In a robot's lifter, this lever takes a servo's motion to the slotted tail of a lifting tongue. Positions are from the servo axis at the robot's middle plane. On the robot's right, a steel horn's face is 9 mm away, with M3 threads on a 14 mm circle and a central screw head 5.7 mm across and 1.65 mm high. On its left, a bronze bush for a 3 mm journal has its thrust face at 8.3 mm. The tail's two cheeks stand 8.8 mm apart about the middle plane and are driven by a 3 mm cross pin, 23.5 mm from the axis. It swings from 17° above the deck's forward line to 18° below. Stall gives 4.0 N·m and about 230 N at the cross pin. Make four a year, as light as practical.

Steel has to do the sliding here, and plastic can do the rest. So the lever is a PA12 print with two plain 3 mm steel dowels pressed in, one as journal and one as cross pin. Both holes are reamed to 2.97 mm after printing, because a printed hole isn't accurate enough for a press fit. The program draws them finished, so the print file needs them at 2.8 mm, to leave the reamer something to cut.

The hub fills the space from horn to bush: 17 mm wide, with 0.3 mm of end play. That width helps the two long M3 screws into the horn. At stall each carries 4,000 / (2 × 7) = 286 N, which over 3 × 17 mm averages 5.6 MPa on the nylon.

Round the cross pin the arm narrows to 8 mm, leaving 0.4 mm a side between the cheeks. The pin sticks out on both sides, so the tail is loaded evenly.

A recess 6 mm across and 2 mm deep clears the horn's central screw, whose head then also stops the journal from creeping inward.

The part in build123d (millimetres):

```python
"""Crank. Lever on the servo horn; the origin is on the servo's axis."""

import math
from build123d import *

WHEEL_D = 40
PITCH = 3.5  # nose down, as the forks lie on the floor; they hold the nose clear of it with an opponent lifted
SIDES = (-1, 1)
LEAD_IN = 0.4
FORK_HOLE_D = 3.3
SERVO_Y = -34
SERVO_Z = -3
HORN_PCD = 14
CRANK_X, CRANK_R, CRANK_ARM_W, CRANK_ARM_L = (-9, 8), 23.5, 8, 11  # the arm is narrow for so far round its pin
CRANK_NOSE_R, CRANK_HUB_R, CRANK_BOSS_R, CRANK_HEEL = 3.4, 7, 3.4, (0.5, 12.6)
CRANK_FLANKS, CRANK_PILOT = (130, 87, -54), (6, 2)  # where heel, back and belly leave the bosses; recess for the horn screw
PIN_PRESS_D = 2.97
PIVOT = (-74.7, 5.5)
TAIL_SLOT_SLOPE = 27.5
TAIL_SLOT_OFFSET = 4.9
STANCE = Location((0, 0, WHEEL_D / 2), (PITCH, 0, 0))
GROUND = STANCE.inverse()
ABOVE = (Align.CENTER, Align.CENTER, Align.MIN)


def across(x, y, z, side=1):
    """A place whose z axis runs along the axle, toward that side; its y is the chassis's y."""
    return Location((x, y, z), (0, side * 90, 0))


def from_ground(y, h):
    p = (GROUND * Location((0, y, h))).position
    return p.Y, p.Z


def forward(r, angle):
    """(y, z) at r, turned up by angle from straight ahead."""
    return -r * math.cos(math.radians(angle)), r * math.sin(math.radians(angle))


def rim(centre, r, angle):
    return tuple(a + b for a, b in zip(centre, forward(r, angle)))


def crank_angle(lift):
    """Where the crank points, above the deck's forward direction, when the tongue is lifted so far."""
    py, pz = from_ground(*PIVOT)
    tail = math.radians(TAIL_SLOT_SLOPE - lift - PITCH)
    off = (SERVO_Z - pz) * math.cos(tail) - (SERVO_Y - py) * math.sin(tail) - TAIL_SLOT_OFFSET
    return math.degrees(math.asin(-off / CRANK_R) - tail)


CRANK_REST = crank_angle(0)
CRANK_PIN = forward(CRANK_R, CRANK_REST)
CRANK_SCREWS = [forward(HORN_PCD / 2, CRANK_REST + s * 90) for s in SIDES]


def outline(points):
    """A face through the points, facing +z whichever way round they run."""
    area = sum(a[0] * b[1] - b[0] * a[1] for a, b in zip(points, [*points[1:], points[0]]))
    return Face(Wire.make_polygon(points if area > 0 else points[::-1]))


with BuildPart() as crank:
    with BuildSketch(Plane.YZ.offset(CRANK_X[0])):
        Circle(CRANK_HUB_R)
        with Locations(*CRANK_SCREWS):
            Circle(CRANK_BOSS_R)
        with Locations(CRANK_PIN):
            Circle(CRANK_NOSE_R)
        heel, back, belly = CRANK_FLANKS
        add(outline([CRANK_HEEL, rim(CRANK_SCREWS[1], CRANK_BOSS_R, heel), CRANK_SCREWS[0], rim(CRANK_SCREWS[0], CRANK_BOSS_R, belly),
                     rim(CRANK_PIN, CRANK_NOSE_R, belly), rim(CRANK_PIN, CRANK_NOSE_R, back)]))
    extrude(amount=CRANK_X[1] - CRANK_X[0])
    # The arm narrows to pass between the cheeks of the tongue's tail
    with Locations(*[across(s * CRANK_ARM_W / 2, *CRANK_PIN, s) for s in SIDES]):
        Cylinder(CRANK_ARM_L, CRANK_ARM_W, align=ABOVE, mode=Mode.SUBTRACT)
    with Locations(*[across(CRANK_X[1], y, z) for y, z in CRANK_SCREWS]):
        Hole(FORK_HOLE_D / 2)
    with Locations(across(CRANK_ARM_W / 2, *CRANK_PIN), across(CRANK_X[1], 0, 0)):
        CounterSinkHole(PIN_PRESS_D / 2, PIN_PRESS_D / 2 + LEAD_IN)
    # Recess over the head of the horn screw
    with Locations(across(CRANK_X[0], 0, 0)):
        Cylinder(CRANK_PILOT[0] / 2, CRANK_PILOT[1], align=ABOVE, mode=Mode.SUBTRACT)

result = crank.part
```
